Please design the disc blade that slits jackets up to 1 mm thick in a machine for scrap cable. Each product has eleven, so we need 5,500 a year.

The blades sit on a 29.98 mm arbor between rings of 50 mm outside diameter, clamped endwise by a nut. In two channels a pair of blades stands face to face, with the cutting edges 3 mm apart.

In the tightest channel a grooved roller turns 76 mm from the arbor, axis to axis. The groove is 3 mm wide with its root at 39.6 mm radius, in a roller of 42 mm radius. The edge must run in the groove's middle and stay 1.4 mm off the root.

Taped joints and lugs get in. The shaft then lifts against two springs, which press the blade down with up to 1,295 + 1,855 N = 3.15 kN. Fitters change blades on site with hand tools.

The edge radius is 76 - 39.6 - 1.4 = 35 mm, so the blade is 70 mm in diameter. Two blades face to face must have edges 3 mm apart, which makes each 3 mm thick with its edge in the middle.

That edge dips 1 mm into a groove only 3 mm wide, where a square rim would jam. I bevel both sides to 36 degrees in all. The blade is then 0.65 mm wide at the roller's surface and has over 1 mm free on each side. The bevels end at 60.8 mm diameter, so the 50 mm rings bear on flat faces.

The bore is a plain 30 mm. It leaves 0.02 mm of play, and slides off by hand. Clamped faces drive it, so there is no keyway whose corners could crack in the quench.

D2 hardened to 60 HRC keeps a thin edge that meets copper and lugs. It is turned, hardened, then ground.

CAD program (FreeCAD, mm):

```python
"""Blade."""

import math
import FreeCAD as App
import Part
from FreeCAD import Vector

ARBOR_D = 30
BLADE_D = 70
BLADE_T = 3
BLADE_EDGE = 36
BLADE_BEVEL = BLADE_T / 2 / math.tan(math.radians(BLADE_EDGE / 2))


def turned(profile):
    """A solid about z from its half section (radius, z)."""
    points = [Vector(r, 0, z) for r, z in profile]
    face = Part.Face(Part.makePolygon(points + points[:1]))
    return face.revolve(Vector(0, 0, 0), Vector(0, 0, 1), 360)


d = BLADE_D

heel = d / 2 - BLADE_BEVEL

result = turned([(ARBOR_D / 2, -BLADE_T / 2), (heel, -BLADE_T / 2), (d / 2, 0), (heel, BLADE_T / 2), (ARBOR_D / 2, BLADE_T / 2)])
Part.show(result)
```
